- Keeps rain, spray and soil out of a battery bay where a removable door covers the opening. 40 a year.
- Datum: the opening's vertical centreline and lower edge.
- Opening in the frame: 206 wide, 137 high, corner radii 3 below and 12 above.
- Door: 242 wide. Its inside is flat from 11.7 below the datum to 147.7 above it, and curves away beyond.
- The door stops on four round posts, 7.1 across, at ±112, 10 and 100 up. It then stands 3.58 off the frame.
- Four M5 screws close it, and it may be opened at each battery change. The seal has to stay on the door.

The posts fix the closed gap at 3.58 mm, so the seal's free thickness decides how hard it is squeezed. I take 5 mm closed-cell foam, EPDM, which is pressed by 28%. At about 30 kPa over 10,000 mm² that is some 300 N, shared by four screws.

It is a single ring cut by laser from sheet, so there is no joint to leak and no tool to pay for. The inner edge follows the opening. The outer edge uses the door's full width and stops 0.5 mm short of its bends, so that all of it sticks to flat metal. That leaves 18 mm at the sides and 10 to 11 mm above and below.

The posts pass through 7.5 mm holes. About 5 mm of foam stays on either side of each, so the ring also seals round the screws.

The part in OpenSCAD (millimetres):

```openscad
// Door gasket. Soft closed-cell sponge in one ring, stuck on the door's inside.
//
// The door's inside lies on z = 0 and the frame is toward -z. y is up from 135 below the opening's lower edge; x = 0 is the opening's centreline.

$fn = 96;

STOUT = 2.66;
LEAD = 0.5;
BAY_HALF = 103;
SILL_Z = 135;
BAY_TOP = 272;
DOOR_HALF = 121;
DOOR_LOW = 118;
DOOR_TOP = 288;
DOOR_SCREW_Y = 112;
DOOR_SCREW_ZS = [145, 235];
DOOR_FOAM = 5;
DOOR_STANDOFF = [7.1, 7];  // a door stops on its standoffs, with its gasket squeezed by 28 %
SIDES = [1, -1];

bend = 2 * STOUT + LEAD;

// A rectangle about x = 0, with one radius for its low corners and one for its top corners.
module outline(half, low, top, r_low, r_top) {
    hull()
        for (s = SIDES) {
            translate([s * (half - r_low), low + r_low]) circle(r_low);
            translate([s * (half - r_top), top - r_top]) circle(r_top);
        }
}

module door_screws() {
    for (s = SIDES, z = DOOR_SCREW_ZS)
        translate([s * DOOR_SCREW_Y, z]) children();
}

module gasket() {
    translate([0, 0, -DOOR_FOAM])
        linear_extrude(DOOR_FOAM)
            difference() {
                outline(DOOR_HALF, DOOR_LOW + bend, DOOR_TOP - bend, 3, 3);
                outline(BAY_HALF, SILL_Z, BAY_TOP, 3, 12);
                door_screws() circle(DOOR_STANDOFF[0] / 2 + 0.2);
            }
}

gasket();
```
